An electric steering gear swings a drop arm, and a link carries that motion to the right front wheel's steering arm. Please design the link's body, between two bought rod ends.

From the drop arm's ball as datum, with the wheels straight, the other ball lies 828 mm to the right, 20 mm forward and 56 mm down. The rod ends have male M16 x 2 threads. Each needs 42 mm from its ball to your end face, jam nut included, and its thread reaches 32 mm further. Length must be adjustable at assembly.

The gear's peak puts about 10 kN into the link, pushing or pulling. At full lock and droop the link passes close under the steering arm; a body up to 30 mm across clears it. One a year, exposed to stones.

The balls are √(828² + 20² + 56²) = 830 mm apart. Taking off 42 mm at each end leaves a body of 746 mm.

A thick tube does the job without welded ends. With 25.4 mm outside and a 5.7 mm wall its bore is 14 mm, the tapping size for M16 x 2. The shop saws it to length and taps 45 mm deep at each end, which leaves 13 mm beyond the rod end's thread for adjustment.

Pushing decides the size. Over 830 mm between balls, the tube's second moment of 18,500 mm⁴ gives a buckling load of π² x 210,000 x 18,500 / 830² = 56 kN, more than five times the 10 kN. In tension, the 306 mm² left round the thread carries 33 MPa.

S355 leaves a reserve if the link hits a rock. The body stays straight and is 4.6 mm slimmer than the room under the steering arm.

CAD program (FreeCAD, mm):

```python
"""Drag link. The body lies along x; x = 0 is its end face toward the drop arm, 42 mm from that ball.

DRAG_ENDS are the two balls in the vehicle's axes: x rearward from the front axle, y to the right from the middle, z up from the ground.
"""

import FreeCAD as App
import Part
from FreeCAD import Vector

LINK_TUBE_D, LINK_TUBE_WALL = 25.4, 5.7
FORE, AFT = Vector(-1, 0, 0), Vector(1, 0, 0)
TYRE_D = 900
AXLE_Z = TYRE_D / 2
KINGPIN_Y = 640
EYE_W = 40
EYE_REACH = 42
LINK_TAP = 45
CAP_Z = 90
ARM_REACH = 180
ARM_OUT = 38
DRAG_SPACER = 6  # between the drag link's ball and its steering arm: the link passes under the arm at full droop and lock
DRAG_Z = AXLE_Z + CAP_Z - DRAG_SPACER - EYE_W / 2
DROP_Z = 590
GEAR_X = -320
GEAR_Y = -150
DROP_REACH = 160

DRAG_ENDS = Vector(GEAR_X + DROP_REACH, GEAR_Y, DROP_Z - EYE_W / 2), Vector(-ARM_REACH, KINGPIN_Y + ARM_OUT, DRAG_Z)


def link_bar(ends):
    """A thick tube, tapped at both ends for its rod ends."""
    length = (ends[1] - ends[0]).Length - 2 * EYE_REACH
    start, end = Vector(0, 0, 0), Vector(length, 0, 0)
    tube = Part.makeCylinder(LINK_TUBE_D / 2, length, start, AFT)
    tube = tube.cut(Part.makeCylinder(LINK_TUBE_D / 2 - LINK_TUBE_WALL, length, start, AFT))
    for at, along in ((start, AFT), (end, FORE)):
        tube = tube.cut(Part.makeCylinder(16 / 2, LINK_TAP, at, along))
    return tube


DRAG_LINK = link_bar(DRAG_ENDS)

result = DRAG_LINK
Part.show(result)
```
